An encoder rides on the end of a motor shaft, and this part keeps its body from turning. The shaft never runs quite true to the plate behind it, so the body must be free to follow. Datum: shaft axis, y up.

- Fixed side: two posts with M3 threads at (±25.5, 0).
- Encoder: 36 mm across, M3 threads at (0, ±14), on the other face of the part. Each thread is in a pad 6.4 mm across, which stands 0.6 mm off the encoder's face and keeps the rest of the part clear of it.
- Offset up to 0.035 mm in any direction; at most 10 N on the encoder.
- Twist stiffness at least 1,000 N m/rad, so that the position signal stays true in fast reversals.
- An 8 mm shaft end turns through the middle.
- Leads and plugs pass above and below: stay within 20.5 mm of the axis in y.
- About 100 °C, 4,750 rpm.
- 12,000 a year.

The part must be soft in two directions and stiff in twist, which a flat spring can do. I stamp it from 0.3 mm hard 301 strip, pierced and blanked in one die, with no bends to hold to size.

A middle plate hangs from the posts on four upright legs, which give from side to side. Four level legs carry the encoder from the same plate and give up and down. Every leg is 1.3 mm wide with about 12.9 mm free. As a guided beam each has 12EI/L³ = 60 N/mm, so four have 240. With some give at the roots I count on 200, or 7 N at 0.035 mm.

Twist pulls and pushes the legs along their length, where they are far stiffer. I estimate 1,300 N m/rad, to be tested.

Slot corners are rounded to 0.6 mm against fatigue. The screw eyes are 6.4 mm across with 3.4 mm holes. An 11 mm hole clears the shaft by 1.5 mm all round, and the blank is 38 mm high.

The model, in CadQuery:

```python
"""Torque arm. A stiff middle plate hangs from the posts on four legs that give across, and carries the encoder on four that give up and down:
200 N/mm either way, so 7 N at 0.035 off centre, and 1,300 N m a radian in twist."""

import math
import cadquery as cq

CLEARANCE = {2.5: 2.9, 3: 3.4, 4: 4.5, 5: 5.5}
POST_R = 25.5
ARM_T, ARM_H, ARM_HOLE, ARM_WAIST, ARM_SIDE, ARM_CORNER_R = 0.3, 38, 11, 9.6, (16, 21), 2
ARM_LEG_W, ARM_LEG_REACH, ARM_EYE_D, ARM_ROOT_R = 1.3, 16, 6.4, 0.6
ENCODER_SCREW_R = 14

POSTS = [(POST_R, 0), (-POST_R, 0)]
ENCODER_SCREWS = [(0, ENCODER_SCREW_R), (0, -ENCODER_SCREW_R)]

post_leg, encoder_leg, eyes = POST_R + ARM_LEG_W / 2, ENCODER_SCREW_R + ARM_LEG_W / 2, POSTS + ENCODER_SCREWS


def slots(x, y, length, height):
    """A pair of slots with rounded corners, at (x, y) and opposite."""
    return (
        cq.Workplane("XY")
        .pushPoints([(x, y), (-x, -y)])
        .rect(length, height)
        .extrude(ARM_T)
        .edges("|Z")
        .fillet(ARM_ROOT_R)
    )


def at_eye_root(edge):
    """Whether an upright edge is where a leg runs into an eye."""
    c = edge.Center()
    return any(
        math.dist((c.x, c.y), (x, y)) < ARM_EYE_D and min(abs(c.x - x), abs(c.y - y)) > ARM_LEG_W / 4
        for x, y in eyes
    )


encoder_slot_w = encoder_leg - ARM_LEG_W - ARM_WAIST
post_slot_w = post_leg - ARM_LEG_W - ARM_SIDE[1]

# plate, notched above and below the encoder legs
arm = (
    cq.Workplane("XY")
    .rect(2 * post_leg, ARM_H)
    .extrude(ARM_T)
    .edges("|Z")
    .fillet(ARM_CORNER_R)
    .pushPoints([(0, ARM_H / 2), (0, -ARM_H / 2)])
    .rect(2 * ARM_SIDE[0], ARM_H - 2 * encoder_leg)
    .cutBlind(ARM_T)
)
arm = (
    arm.edges("|Z")
    .filter(lambda e: abs(e.Center().x) < ARM_SIDE[0] + 0.1 and abs(e.Center().y) < encoder_leg + 0.1)
    .fillet(ARM_ROOT_R)
)
arm = (
    arm.edges("|Z")
    .filter(lambda e: abs(e.Center().x) < ARM_SIDE[0] + 0.1 and abs(e.Center().y) > ARM_H / 2 - 0.1)
    .fillet(ARM_CORNER_R / 2)
)

# slots that free the legs
arm = arm.cut(slots(0, ARM_WAIST + encoder_slot_w / 2, 2 * ARM_SIDE[0], encoder_slot_w))
arm = arm.cut(slots(ARM_SIDE[1] + post_slot_w / 2, 0, post_slot_w, 2 * ARM_LEG_REACH))

# eyes for the screws
arm = arm.union(cq.Workplane("XY").pushPoints(eyes).circle(ARM_EYE_D / 2).extrude(ARM_T))
arm = arm.edges("|Z").filter(at_eye_root).fillet(ARM_ROOT_R)

holes = (
    cq.Workplane("XY")
    .pushPoints(eyes)
    .circle(CLEARANCE[3] / 2)
    .extrude(ARM_T)
    .union(cq.Workplane("XY").circle(ARM_HOLE / 2).extrude(ARM_T))
)

result = arm.cut(holes)
```
